A gas spring that helps to carry a robot's arm pushes with up to 67 kN, never pulls, and swings on a pin at each end; this part joins spring to pin, 600 a year, in dust and coolant mist. From the bearing's centre, the sealed roller bearing (50 x 80 x 40) reaches 20 either way along the pin; outside it come a 5 mm washer and a 16 mm high screw head, and inside it a 66 mm pin neck, with the pin's fixed flange 51 away. The spring's M24 stud is 26 long and ends in a shoulder, 60 across on the rod and 91 on the cylinder, which must sit 90 from the pin's axis; a separate cap closes the outer side.

A round head with a short neck is a simple two-part mould, so the eye is sand cast in ductile iron, milled and painted.

The load only pushes, so the stud's thread merely locates and the shoulder carries the force. On the 60 mm rod that is 67,000 / 2,375 mm² = 28 N/mm². The neck is 92 thick so that the cylinder's wider shoulder is carried too.

The head is 136 across and leaves about 27 mm of iron round the 80 mm bearing. It is bored from the outer side to a shoulder, past which a 72 mm hole clears the pin's neck. The bearing is pressed in, and too tight a bore takes up its rollers' play: the 79.945 mm drawn is 0.004 below P7 and must be opened to 79.949 to 79.979. The outer face stands 47 from the centre, 6 mm beyond the screw head, and the same bore takes the cap. The inner face is also at 47 and clears the pin's flange by 4.

A small notch in the rim lets a screwdriver prise the cap off.

The model, in FreeCAD:

```python
"""Balancer eye."""

import math
import FreeCAD as App
import Part
from FreeCAD import Vector

DRAFT = 1.5
LEAD_IN = 1  # chamfer at the mouth of a seat

PITCHES = {24: 3}
TAP_DRILL = {24: 21}
DRILL_POINT = 118

PIN_D = 50
EYE_RADIUS, EYE_HALF, EYE_NECK, EYE_REACH, EYE_STUD = 68, 47, 92, 90, (24, 26)
EYE_BEARING = (PIN_D, 80, 40)
EYE_SHOULDER = 72
EYE_BORE = EYE_BEARING[1] - 0.055  # 0.004 below P7 (79.949 to 79.979), to which it must be opened

X = Vector(1, 0, 0)
Z = Vector(0, 0, 1)


def eye_skin():
    slope = math.tan(math.radians(DRAFT))
    end_radius = EYE_RADIUS - EYE_HALF * slope
    lower = Part.makeCone(end_radius, EYE_RADIUS, EYE_HALF, Vector(0, 0, -EYE_HALF), Z)
    upper = Part.makeCone(EYE_RADIUS, end_radius, EYE_HALF)
    neck = Part.makeCylinder(EYE_NECK / 2, EYE_REACH, Vector(0, 0, 0), X)
    return lower.fuse(upper).fuse(neck).removeSplitter()


def bearing_seat():
    """Bearing bore with its lead-in, and the collar's way below it."""
    r = EYE_BORE / 2
    floor = -EYE_BEARING[2] / 2
    mouth = EYE_HALF - LEAD_IN
    return [
        Part.makeCylinder(r, mouth - floor, Vector(0, 0, floor), Z),
        Part.makeCone(r, r + LEAD_IN + 1, LEAD_IN + 1, Vector(0, 0, mouth), Z),
        Part.makeCylinder(EYE_SHOULDER / 2, EYE_HALF + 1, Vector(0, 0, -EYE_HALF - 1), Z),
    ]


def notch():
    """Notch to prise the cap off."""
    length, width, radius, depth = 18, 12, 4, 2
    box = Part.makeBox(length, width, depth + 1,
                       Vector(-EYE_RADIUS - length / 2, -width / 2, EYE_HALF - depth))
    upright = [e for e in box.Edges if e.BoundBox.ZLength > depth]
    return box.makeFillet(radius, upright)


def stud_hole():
    """Tapped hole for the stud, in the end of the neck."""
    size, depth = EYE_STUD[0], EYE_STUD[1] + 4
    r = TAP_DRILL[size] / 2
    deep = depth + 3 * PITCHES[size]
    point = r / math.tan(math.radians(DRILL_POINT / 2))
    return [
        Part.makeCylinder(size / 2, depth + 1, Vector(EYE_REACH - depth, 0, 0), X),
        Part.makeCylinder(r, deep, Vector(EYE_REACH - deep, 0, 0), X),
        Part.makeCone(0, r, point, Vector(EYE_REACH - deep - point, 0, 0), X),
    ]


casting = eye_skin()
for cutter in bearing_seat() + [notch()] + stud_hole():
    casting = casting.cut(cutter)

result = casting.removeSplitter()
Part.show(result)
```
